Two ravioli rollers must turn against each other so that pocket always meets pocket. One of these gears sits on each shaft, both facing the same way. Lengths are from the side plate's inner face, outward positive.

- Shafts: hexagons 10 mm across flats, 31.5 mm apart, turning at 1:1. When the pockets face each other, each shaft turns a flat toward the other.
- Assemblers press the gears on without marks or adjustment.
- Bearing: a plastic bush of 19.2 mm bore, from −0.8 to 2 mm, in which this part must run as the roller's journal.
- Roller end: at −1 mm. Retaining clip: from 9.3 mm.
- Torque: up to 3.6 N·m.
- Ridges on the rollers must meet within 0.4 mm.
- Greased, under a cover, in a damp kitchen.
- 100,000 a year.

Eighteen teeth of module 1.75 give the 31.5 mm centres, and put exactly three teeth to each flat of the hexagon. The gear is therefore in the same phase on any flat.

For one part to serve both shafts, a tooth must meet a gap when two flats face each other. I set the teeth a quarter of a pitch, 5°, off the flats; the two offsets add up to the half pitch that is needed.

Tooth backlash is 0.1 mm for the pair at the nominal centres, well inside 0.4 mm. The tooth force is 3,600 / 15.75 = 229 N, which bends a 7 mm wide tooth at about 60 MPa.

A 19 mm hub, 3 mm long, reaches back through the bush as the journal. The teeth start 0.2 mm beyond the bush.

Pressing and sintering forms teeth, hub and the 9.98 mm hexagon bore together. The pores are sealed with resin so that the part can be nickel-plated.

CAD program (CadQuery, mm):

```python
"""Timing gear. z points outward from the inner end of the teeth, which lies 2.2 mm outside the side plate's inner face.
INNER, ROLLER_END and GEAR_X are measured from the middle of the machine."""

from math import acos, cos, degrees, radians, sin, tan
import cadquery as cq

INNER = 75
JOURNAL_D = 19
BUSH_L = 2
ROLLER_END = 74
GEAR_X = INNER + BUSH_L + 0.2
TIMING_MODULE, TIMING_TEETH, TIMING_FACE = 1.75, 18, 7  # three teeth to each flat of the shaft
SHAFT_AF = 10
SHAFT_PRESS = 0.02


def hexagon(across_flats, rotation=30):
    radius = across_flats / 2 / cos(radians(30))
    turns = [radians(rotation + 60 * i) for i in range(6)]
    return cq.Workplane("XY").polyline([(radius * cos(t), radius * sin(t)) for t in turns]).close()


def gear(module, teeth, angle, addendum, backlash):
    """Involute teeth, one of them on +x. Below the base circle the gaps clear the other wheel's tips and end in a round root."""
    pitch, press = module * teeth / 2, radians(angle)
    base, tip, root = pitch * cos(press), pitch + addendum, pitch - addendum - 0.2

    def involute(r):
        lean = acos(base / r)
        return 90 / teeth + degrees(tan(press) - press - tan(lean) + lean - backlash / pitch / 2)

    def undercut(r):
        own, other = [acos((4 * pitch ** 2 + a ** 2 - b ** 2) / (4 * pitch * a)) for a, b in ((r, tip + 0.1), (tip + 0.1, r))]
        return min(involute(base) - 0.1, 180 / teeth - degrees(own - other) - involute(tip) - 0.2)

    def point(r, turn):
        return r * cos(radians(turn)), r * sin(radians(turn))

    foot = [(r, undercut(r)) for r in [root + (base - root) * k for k in (0.25, 0.6)]]
    flank = [(r, involute(r)) for r in [base / cos(acos(base / tip) * k) for k in (0, 0.4, 0.6, 0.8, 1)]]
    side = foot + flank

    # ends and midpoints of the arcs, by turns
    points = []
    for i in range(teeth):
        middle = 360 / teeth * i
        points += [point(r, middle - half) for r, half in side]
        points.append(point(tip, middle))
        points += [point(r, middle + half) for r, half in reversed(side)]
        points.append(point(root, middle + 180 / teeth))

    wheel = cq.Workplane("XY").moveTo(*points[0])
    for mid, end in zip(points[1::2], points[2::2] + points[:1]):
        wheel = wheel.threePointArc(mid, end)
    return wheel.close()


def shaft_bore():
    """A press fit on the forming shaft."""
    return hexagon(SHAFT_AF - SHAFT_PRESS)


def timing_teeth():
    """A quarter of a pitch off the bore's flats: two such gears mesh with their rollers in register, on whichever flats they sit."""
    teeth = gear(TIMING_MODULE, TIMING_TEETH, 20, 1.6, 0.05).extrude(TIMING_FACE)
    return teeth.rotate((0, 0, 0), (0, 0, 1), 90 / TIMING_TEETH)


journal = cq.Workplane("XY").circle(JOURNAL_D / 2).extrude(-(GEAR_X - ROLLER_END - 0.2))

wheel = (
    timing_teeth()
    .union(journal)
    .cut(shaft_bore().extrude(2 * TIMING_FACE, both=True))
)

result = wheel
```
